We need the piece that joins a machine leg to its levelling foot. Take the leg's axis and its lower end as datum.

- The leg is a 60 mm square S235 tube and stands on top of your part.
- The foot's vertical M16 stud is 56 mm outboard of the leg's axis. It must screw up and down in your part, and a 24 mm lock nut tightens on the upper side.
- Outboard room ends 100 mm from the leg's axis, at the table's edge. Below, 95 mm is free.

The machine weighs 650 kg. On an uneven floor it can rock on two feet, so allow 3.2 kN upward at one stud. It stands indoors, in oil mist. We need 72 a year.

The stud stands beside the leg, so this part is a short bracket in bending. The lever from the leg's outer face to the stud is 56 − 30 = 26 mm, and 3.2 kN makes 83 N m there.

I use a flat S235 plate, 120 × 76 × 16 mm. Its section modulus is 76 × 16² / 6 = 3,240 mm³, so the stress is 26 MPa. The thickness also gives the M16 thread one diameter of engagement without a welded nut.

The plate reaches 80 mm outboard, inside the limit. It extends 8 mm past the leg on both sides and 10 mm at the back, which leaves a ledge for a fillet weld all round.

The outline is laser-cut. The thread is tapped after welding, so heat and spatter cannot spoil it. Paint protects the rest.

The part in CadQuery (millimetres):

```python
"""Foot plate. Its room is given in the machine's frame, where the leg's axis is at y = 380 and the leg's lower end at z = 137.
The solid's own origin is the middle of its underside: there the leg's axis is at y = -20, its lower end at z = 16, and +y points outboard."""

import cadquery as cq

FOOT_Y = 436
FOOT_STUD = 16
x, y, z = (-38, 38), (340, 460), (121, 137)
size = (x[1] - x[0], y[1] - y[0], z[1] - z[0])

result = (
    cq.Workplane("XY")
    .box(*size, centered=(True, True, False))
    .faces(">Z")
    .workplane(origin=(0, 0, 0))
    .center(0, FOOT_Y - sum(y) / 2)
    .hole(FOOT_STUD)
)
```
